One slider turns a crank's motion into the leg split and arm lift of a toy robot. Datum: robot's middle, height of the hip axes, front face of the gear case; forward is plus. The heights are for the slider at the top.

- Crank: axis 40.25 mm up, throw 4.5 mm, 4 mm pin reaching to +2.8.
- Hip gears: 18 teeth, module 1, axes 26 mm each side, from −5.2 to +1.8. The slider works on their inner sides.
- Arm pins: 3 mm, 27.5 mm each side and 58 mm up, from −6.2 to −3.3. They swing down on 11.5 mm levers about axes 39 mm out.
- Guides: four 4.4 mm posts, 5.5 mm each side, 4 and 29 mm up. Their 7 mm screw heads bear at +2.4.
- Keep clear of two 4.7 mm bosses, 16.5 mm each side and 55.2 mm up.
- Keep clear of the motor's housing, which stands out to +9.8 on the robot's right, 10.5 to 29 mm out and 15.9 to 39.4 mm up.
- Beside the hip gears the case reaches 11.6 mm to each side; from 12.7 mm up it widens.
- Keep clear of the belly, an oval shell 1.8 mm thick. Its outside lies 27.5 mm each side and at +13.8 in front, 9 mm below the hip axes; 20 mm and +7.3, 14 mm below.
- Load: 20 N in use, 72 N when legs and arms are all forced.
- 200,000 a year.

All the motions are driven in one direction, so a single flat moulding can do the work. Acetal slides on plastic posts without much grease.

The plate is 2 mm thick, which leaves 0.2 mm both to the case and to the screw heads. A cross slot 4.2 mm wide takes the crank pin. Four upright slots, 4.65 mm wide, run on the posts; the two rows stand 25 mm apart and keep the plate from tilting.

The hip gears lie mostly behind the plate, so the racks are 6.8 mm deep. Five teeth each are enough for a 9 mm stroke at 3.14 mm pitch. Forced legs put about 33 N on each rack.

At the bottom of the stroke the arm pins have moved 4.3 mm outward. The forks are therefore open slots, 3.3 mm wide, and still reach 1.2 mm past the pin's centre. The top edge dips between the forks to pass under the two bosses. The lower outer corners are bevelled.

The part in build123d (millimetres):

```python
"""Limb plate. The slider: the crank works in its cross slot, two racks turn the hips and two forks lift the arms. Its yoke passes under the torso's top screws.

Drawn at the top of its stroke. x runs from the robot's middle; y runs to the rear, with the front face of the gear case at -11.2; z runs up from the floor, with the hip axes at 58."""

import math
from build123d import *

DRAFT = 0.6  # bosses, ribs and bores
RUN = 0.25  # play of a moulded pivot
SCREW = (2.3, 8, 4.4, 1.9)
TOP_SCREW = (16.5, 113.2)
SHOULDER = (39, 116)
ARM_LEVER, ARM_LEVER_AIM, ARM_PIN = 11.5, 180, 3
HIP = (26, 58)
MODULE = 0.5
PINION = 10
LAST_PINION = 14
COMPOUND = 34
CRANK_TEETH = 40
HIP_MODULE = 1
HIP_TEETH = 18
STAGE = MODULE * (PINION + COMPOUND) / 2
GEAR_2_Z = 76
GEAR_3_AIM = 40
GEAR_4_AIM = 68
CRANK_THROW = 4.5
CRANK_PIN = 4
PLATE_Y, PLATE_SPINE, PLATE_BOTTOM, PLATE_SHOULDER, PLATE_X = (-11.4, -13.4), 9.9, 57.6, (105, 108.5), 24
GUIDES, GUIDE_D = ((-5.5, 62), (5.5, 62), (-5.5, 87), (5.5, 87)), 4.4
RACK_X, RACK_TEETH, RACK_Y = 13.2, 5, -6.6
FORK_Y, FORK_TIP, FORK_PRONG = (-7.6, -5.3), 33, 1.6


def slope(degrees):
    return math.tan(math.radians(degrees))


def polar(radius, degrees, about=(0, 0)):
    return about[0] + radius * math.cos(math.radians(degrees)), about[1] + radius * math.sin(math.radians(degrees))


def inset(points, by):
    """The polygon with each edge moved inward; by is one size, or one for each edge."""
    count = len(points)
    by = by if isinstance(by, list) else [by] * count
    turn = math.copysign(1, sum(a[0] * b[1] - b[0] * a[1] for a, b in zip(points, (*points[1:], points[0]))))
    lines = []
    for a, b, move in zip(points, (*points[1:], points[0]), by):
        long = math.dist(a[:2], b[:2])
        nx, nz = -turn * (b[1] - a[1]) / long, turn * (b[0] - a[0]) / long
        lines.append((nx, nz, nx * a[0] + nz * a[1] + move))
    return [((c * e - b * f) / (a * e - b * d), (a * f - c * d) / (a * e - b * d)) for (a, b, c), (d, e, f) in zip((lines[-1], *lines), lines)]


def fore(u, v, w):
    """Outlines of pieces that are pulled along y are drawn in x and z."""
    return Vector(u, w, v)


def across(u, v, w):
    return Vector(w, u, v)


def prism(points, start, end, draft=DRAFT, frame=fore):
    """A polygon drawn at start and narrowing toward end."""
    ends = ((points, start), (inset(points, abs(end - start) * slope(draft)), end))
    return Solid.make_loft([Wire.make_polygon([frame(*p[:2], w) for p in outline]) for outline, w in ends], ruled=True)


def oblong(u0, u1, v0, v1):
    return ((u0, v0), (u1, v0), (u1, v1), (u0, v1))


PRESSURE = math.radians(20)
GEAR_2 = (0, GEAR_2_Z)
GEAR_3 = polar(STAGE, GEAR_3_AIM, GEAR_2)
GEAR_4 = polar(STAGE, GEAR_4_AIM, GEAR_3)
CRANK = (0, GEAR_4[1] + math.sqrt((MODULE * (LAST_PINION + CRANK_TEETH) / 2) ** 2 - GEAR_4[0] ** 2))
STROKE = 2 * CRANK_THROW
HIP_PITCH_R = HIP_MODULE * HIP_TEETH / 2
ARM_PIN_AT = polar(ARM_LEVER, ARM_LEVER_AIM, SHOULDER)


def rack_outline():
    pitch, line, lean = math.pi * HIP_MODULE, HIP[0] - HIP_PITCH_R, math.tan(PRESSURE)
    teeth = [(line + out, HIP[1] + (k - 0.5) * pitch + way * (pitch / 4 - 0.06 - lean * out)) for k in range(RACK_TEETH) for way, out in ((-1, -1.25 * HIP_MODULE), (-1, HIP_MODULE), (1, HIP_MODULE), (1, -1.25 * HIP_MODULE))]
    return [(RACK_X, teeth[0][1]), *teeth, (RACK_X, teeth[-1][1])]


def belly_relief():
    """The plate's lower corners are bevelled to clear the belly."""
    return prism(((PLATE_Y[1] - 1, PLATE_BOTTOM + 1.6), (PLATE_Y[1] - 1, PLATE_BOTTOM - 3.4), (PLATE_Y[0] + 2, PLATE_BOTTOM - 3.4)), RACK_X - 4, PLATE_X, 0, across)


back, front = PLATE_Y
rack, fork = rack_outline(), ARM_PIN / 2 + 0.15
top, low = ARM_PIN_AT[1] + fork + FORK_PRONG, ARM_PIN_AT[1] - fork - FORK_PRONG
room = SCREW[0] + 0.6
horn, yoke = TOP_SCREW[0] + room, TOP_SCREW[1] - room
with BuildPart() as plate:
    with BuildSketch(Plane.XZ.offset(-back)) as outline:
        Polygon((0, PLATE_BOTTOM), (RACK_X - 2, PLATE_BOTTOM), rack[0], rack[-1], (PLATE_SPINE, rack[-1][1] + 2), (PLATE_SPINE, PLATE_SHOULDER[0]), (PLATE_X, PLATE_SHOULDER[1]), (PLATE_X, top), (horn, top), (horn, yoke), (0, yoke), align=None)
        fillet([v for v in outline.vertices() if math.dist((v.X, v.Y), (horn, yoke)) < 0.01], room)
    extrude(amount=back - front)
    add(prism(rack, front, RACK_Y, 0))
    add(prism(oblong(PLATE_X - 2.6, PLATE_X, low, top), back, FORK_Y[1]))
    with BuildSketch(Plane.XZ.offset(-FORK_Y[1])):
        Polygon(*oblong(PLATE_X - 1, FORK_TIP, low + 0.1, top - 0.1), align=None)
        SlotCenterPoint((FORK_TIP, ARM_PIN_AT[1]), (ARM_PIN_AT[0] - 0.3, ARM_PIN_AT[1]), 2 * fork, mode=Mode.SUBTRACT)
    extrude(amount=FORK_Y[1] - FORK_Y[0])
    add(belly_relief(), mode=Mode.SUBTRACT)
    mirror(about=Plane.YZ)
    with BuildSketch(Plane.XZ.offset(-back)):
        with Locations((0, CRANK[1] + CRANK_THROW)):
            SlotCenterToCenter(STROKE + 0.4, CRANK_PIN + 0.2)
        with Locations(*[(x, z + STROKE / 2) for x, z in GUIDES]):
            SlotCenterToCenter(STROKE + 0.4, GUIDE_D + RUN, rotation=90)
    extrude(amount=back - front, mode=Mode.SUBTRACT)

result = plate.part
```
